A piezo stack with a bare ceramic end, 5 x 5 mm, is backed by a zero screw with a tip crowned to 50 mm radius, and something has to stand between them. The stack carries 370 N all the time and about 630 N at worst, and the ceramic tolerates neither a point load nor twisting when the screw is turned. The parts lie in a steel pocket 7 mm wide, whose floor is 4.5 mm below the common axis. The pocket ends 2.5 mm behind the ceramic, in corners of 1.35 mm radius, and the tip stands 2 mm behind the ceramic. We build 150 a year.

The screw's tip makes a small, hard contact: 370 N on a 50 mm crown gives about 710 MPa, and 630 N about 850 MPa. That calls for hardened steel, so the block is 420 stainless, milled and hardened to 52 HRC. The front and rear faces, 2 mm apart, are then ground, because the ceramic needs a flat seat and the gap to the tip fixes the thickness.

To stop twisting, the block uses the pocket itself. It is 6.9 mm wide, with 0.05 mm of play on each side, and reaches 4.5 mm below the axis to stand on the floor. Turning the screw can then only press the block against a wall, and the stack stays in line. Above the axis it ends at 3 mm, just over the ceramic's edge.

The two rear edges have 1 mm chamfers. Left square, they would run 0.2 mm into the pocket's round corners before the block reached its place.

CAD program (build123d, mm):

```python
"""Thrust block. The rear cap. It stands on the base between the pocket's walls, so it holds the stack in line and the zero screw can't twist it."""

from build123d import *

FINE_BASE_T = 7
AXIS_Z = 11.5
STACK_POCKET_W = 7
THRUST_W, THRUST_T, THRUST_OVER, THRUST_CHAMFER = STACK_POCKET_W - 0.1, 2, 3, 1
BORE_Z = AXIS_Z - FINE_BASE_T
THRUST_Z = (-BORE_Z, THRUST_OVER)


def thrust_outline():
    with BuildSketch() as sketch:
        Rectangle(THRUST_W, THRUST_T, align=(Align.CENTER, Align.MIN))
        chamfer(sketch.vertices().group_by(Axis.Y)[-1], THRUST_CHAMFER)
    return sketch.sketch


with BuildPart() as thrust:
    extrude(Pos(0, 0, THRUST_Z[0]) * thrust_outline(), THRUST_Z[1] - THRUST_Z[0])

result = thrust.part
```
